Flow in a beer tap is throttled by a piece that slides 3.4 mm along an 18 mm bore and narrows a long ring gap, from about 0.5 mm to almost nothing. Taking the axis of a crosswise spindle as datum, its 3.92 mm pin circles at 2 mm radius, enters from one side to within 5 mm of the bore's axis, and starts at its foremost point; a shank's flat face lies 10.4 mm behind, with a tapered hole narrowing at 8 degrees a side from 16.4 to 10 mm; in front, a 12 mm coil spring bears at 4.8 mm ahead when the flow is open, and a 9.5 mm valve stem comes within 5.4 mm. Beer at 2.5 bar must get past at 2 litres a minute and pushes forward with about 50 N; yearly need, 20,000.

The long taper copies the shank's 8° a side and begins at 15.5 mm. Travel of 3.41 mm then changes the radial gap by 3.41 × tan 8° = 0.48 mm, from 0.52 down to 0.04 mm. The flat rear of the guide meets the shank's face at that point, so the tapers do not wedge.

The piece is turned from stainless 304 and milled. Its guide is 17.92 mm across and 19 mm long. Two flats, 15 mm apart, let the beer by through about 20 mm², and a 14 mm neck collects it from the ring gap and leads it to them.

The front is hollowed 13 mm wide and 7.2 mm deep, to seat the spring and clear the valve stem. Behind that, a cross slot takes the pin: 4 mm wide for close control and 8.4 mm long for the pin's sideways swing. A 0.7 mm chamfer helps the pin find it at assembly.

The part in OpenSCAD (millimetres):

```openscad
/*
Cone.

z runs back along the bore's axis from the cone's front end; with the flow open, the spindle's axis lies at z = 12.
The pin enters from -X. SPINDLE_X and CONE_X count back from the tap's nose.
*/

$fn = 96;
eps = 0.01;

SPINDLE_X = 66;
RUNNING = 0.08;  // play on the diameter of running fits
CHAMBER_D = 18;
CONE_X = 54;
CONE_D = CHAMBER_D - RUNNING;
CONE_GUIDE_L = 19;
CONE_AF = 15;
CONE_NECK_D = 14;
CONE_NECK_L = 3;
TAPER = 8;
TAPER_D = 15.5;
TIP_D = 6;
TIP_R = 2.5;  // rounding of the tip's edge
RECESS_D = 13;
RECESS_L = 7.2;
SLOT_D = 4;
THROW = 2;
PIN_END = 5;
LEAD_IN = 0.7;
// in the cone
SLOT_Z = SPINDLE_X - THROW - CONE_X;
SLOT_W = SLOT_D + 2 * THROW + 0.4;
SLOT_FLOOR = PIN_END - 0.5;

base = CONE_GUIDE_L + CONE_NECK_L;
tip = base + (TAPER_D - TIP_D) / 2 / tan(TAPER) + TIP_D / 2;
corner = TAPER_D / 2 - (tip - base) * tan(TAPER);  // radius of the tip before rounding
setback = TIP_R * tan((90 - TAPER) / 2);  // from that corner to the ends of the rounding
tip_steps = 24;

module body() {
    rotate_extrude()
        polygon(concat(
            [
                [0, RECESS_L],
                [RECESS_D / 2, RECESS_L],
                [RECESS_D / 2, 0],
                [CONE_D / 2 - 0.3, 0],
                [CONE_D / 2, 0.3],
                [CONE_D / 2, CONE_GUIDE_L],
                [CONE_NECK_D / 2, CONE_GUIDE_L],
                [CONE_NECK_D / 2, base],
                [TAPER_D / 2, base]
            ],
            [
                for (i = [0 : tip_steps])
                    let (a = TAPER + (90 - TAPER) * i / tip_steps)
                    [corner - setback + TIP_R * cos(a), tip - TIP_R + TIP_R * sin(a)]
            ],
            [[0, tip]]
        ));
}

// slot along y that runs towards -X from x and widens by flare on every side
module slot(x, length, flare = 0) {
    translate([x, 0, SLOT_Z])
        rotate([0, -90, 0])
            hull()
                for (side = [-1, 1])
                    translate([0, side * (SLOT_W - SLOT_D) / 2, 0])
                        cylinder(h = length, r1 = SLOT_D / 2, r2 = SLOT_D / 2 + flare);
}

difference() {
    body();

    // the beer passes the guide along two flats
    flat_y = (CONE_AF + CONE_D) / 2;
    for (y = [-flat_y, flat_y])
        translate([0, y, CONE_GUIDE_L / 2])
            cube([CONE_D, CONE_D, CONE_GUIDE_L + 2 * eps], center = true);

    // socket for the spindle's pin
    slot(-SLOT_FLOOR, CONE_D / 2);

    // its lead-in
    slot(LEAD_IN - CONE_D / 2, 2 * LEAD_IN, flare = 2 * LEAD_IN);
}
```
